- Rear half of a tilting camera head on a small unmanned helicopter; it carries the head on its tilt axis.
- Datum: where the tilt axis (y) crosses the roll axis (x, aft); z up.
- Yoke around it: cheeks at y = ±43, inner radius 55.
- Right: tilt motor, 35 mm across, fills y 28 to 43; its turning face at y = 28 has M2 threads at x ±5, z ±5 and an 8 mm cable bore.
- Left: ball bearing 10 × 19 × 5, outer face at y = −41.5.
- Front half: meets at x = −22 with a 47 mm outer radius, flats at y = ±41.5 and a 2.2 mm wall; screws at y ±32, z −26.
- Camera plate: rear face at x = 18, screws at y ±20, z ±23.
- Loads: 0.2 kg of cameras at 14 g, 27 N; 0.14 N m from the motor.
- Dust, 0 to 40 °C. 50 a year.

A head that tilts inside a yoke wants to be round about its axis. I take a ball of 52 mm radius, 3 mm inside the yoke, with flat cheeks 1.5 mm from the yoke's. The wall is 2.2 mm to match the front half.

Motor pocket, bearing seat and six screw bosses point in three directions. A mould would need slides for them; powder-printed PA12 makes them in one piece without a tool.

The tilt motor sinks into a 38 mm pocket, so it adds no width. Its turning face screws to a 3 mm floor with an 8 mm hole for the leads.

Opposite, the bearing drops into a 19.2 mm seat against a 2 mm lip. A printed bore isn't accurate enough for a press fit, so the 0.1 mm all round is filled with epoxy while the axle holds the bearing in line.

Four bosses reach forward from the back wall to the camera plate. They and the two front screws have 2.3 mm pilots for self-tapping screws, 9 mm deep.

CAD program (build123d, mm):

```python
"""Camera housing."""

import math
from build123d import *

PLATE = 2
HEAD_R = 52
HEAD_FLAT = 41.5
HEAD_FACE = (-53, 31)
HEAD_SPLIT = -22
HEAD_WALL = 2.2
YOKE_IN = 43
SMALL_MOTOR = (35, 15, 8, 2, (5, 5))
CAMERA_PLATE_X, CAMERA_PLATE_SCREWS, HEAD_SCREWS = 16, (20, 23), (32, -26)
X, Y, Z = Vector(1, 0, 0), Vector(0, 1, 0), Vector(0, 0, 1)
BOTH = (1, -1)
CUT = Mode.SUBTRACT


def sin(degrees):
    return math.sin(math.radians(degrees))


def cos(degrees):
    return math.cos(math.radians(degrees))


def tan(degrees):
    return math.tan(math.radians(degrees))


def polar(r, degrees, z=0):
    return Vector(r * cos(degrees), r * sin(degrees), z)


def corners(a, b):
    return [(i * a, j * b) for i in BOTH for j in BOTH]


def frame(at, z=Z, x=None):
    """The place with its origin at a point and its z axis one way."""
    z = Vector(z).normalized()
    x = Vector(x) if x is not None else X if abs(z.X) < 0.9 else Y
    return Plane(Vector(at), x - z * x.dot(z), z).location


def outline(points):
    """A face through corners (x, y) or (x, y, radius)."""
    spots, ends, edges = [Vector(p[0], p[1]) for p in points], [], []
    for i, p in enumerate(points):
        here, r = spots[i], p[2] if len(p) > 2 else 0
        back, on = (spots[i - 1] - here).normalized(), (spots[(i + 1) % len(spots)] - here).normalized()
        half = back.get_angle(on) / 2
        ends.append((here + back * (r / tan(half)), here + (back + on).normalized() * (r / sin(half) - r), here + on * (r / tan(half))) if r else (here,))
    for before, corner in zip([ends[-1], *ends], ends):
        if (corner[0] - before[-1]).length > 1e-6:
            edges.append(Edge.make_line(before[-1], corner[0]))
        if len(corner) > 1:
            edges.append(Edge.make_three_point_arc(*corner))
    face = Face(Wire(edges))
    return face if face.normal_at().Z > 0 else -face


def window(x0, x1, y0, y1, r=0):
    return outline([(x0, y0, r), (x1, y0, r), (x1, y1, r), (x0, y1, r)])


def prism(face, low, high, plane=Plane.XY, mode=Mode.ADD):
    extrude(plane.offset(low) * face, high - low, dir=plane.z_dir, mode=mode)


def block(x0, x1, y0, y1, z0, z1, mode=Mode.ADD):
    prism(window(x0, x1, y0, y1), z0, z1, mode=mode)


def peg(d, at, way, length, mode=Mode.ADD):
    add(Solid.make_cylinder(d / 2, length, Plane(frame(at, way))), mode=mode)


def head_body(wall=0):
    """The camera head: a ball with flat cheeks and a flat face."""
    r, face, rim = HEAD_R - wall, HEAD_FACE[0] + 1.6 * wall, HEAD_FACE[1] - wall / 2
    joint = polar(r, 112)
    profile = Wire([
        Edge.make_three_point_arc(X * r, Y * r, joint),
        Edge.make_tangent_arc(joint, polar(1, 202), (face, rim)),
        *Wire.make_polygon([(face, rim), (face, 0), (r, 0)], close=False).edges(),
    ])
    return Solid.revolve(Face(profile), 360, Axis.X) & Solid.make_box(200, 2 * (HEAD_FLAT - wall), 200, Plane((-100, wall - HEAD_FLAT, -100)))


TILT_FACE = YOKE_IN - SMALL_MOTOR[1]


def head_bosses(start, end):
    for side in BOTH:
        add(Solid.make_cylinder(4.5, abs(end - start), Plane(frame((start, side * HEAD_SCREWS[0], HEAD_SCREWS[1]), X * (end - start)))) & head_body(HEAD_WALL / 2))


with BuildPart() as part:
    add(head_body() - head_body(HEAD_WALL))
    head_bosses(HEAD_SPLIT, 60)
    peg(42, Y * (TILT_FACE - 3), Y, HEAD_FLAT - TILT_FACE + 2)
    peg(26, -Y * (HEAD_FLAT - 1), Y, 6)
    for y, z in corners(*CAMERA_PLATE_SCREWS):
        add(Solid.make_cylinder(3.2, 40, Plane(frame((CAMERA_PLATE_X + PLATE, y, z), X))) & head_body(HEAD_WALL / 2))
        peg(2.3, (CAMERA_PLATE_X + PLATE, y, z), X, 9, CUT)
    block(-60, HEAD_SPLIT, -60, 60, -60, 60, CUT)
    peg(38, Y * TILT_FACE, Y, 20, CUT)
    peg(SMALL_MOTOR[2], Y * TILT_FACE, -Y, 3, CUT)
    for x, z in corners(*SMALL_MOTOR[4]):
        peg(2.6, (x, TILT_FACE, z), -Y, 3, CUT)
    for side in BOTH:
        peg(2.3, (HEAD_SPLIT, side * HEAD_SCREWS[0], HEAD_SCREWS[1]), X, 9, CUT)
    peg(17.5, -Y * HEAD_FLAT, Y, 8, CUT)
    peg(19.2, -Y * HEAD_FLAT, Y, 5, CUT)  # 6800, set in epoxy on its axle

result = part.part
```
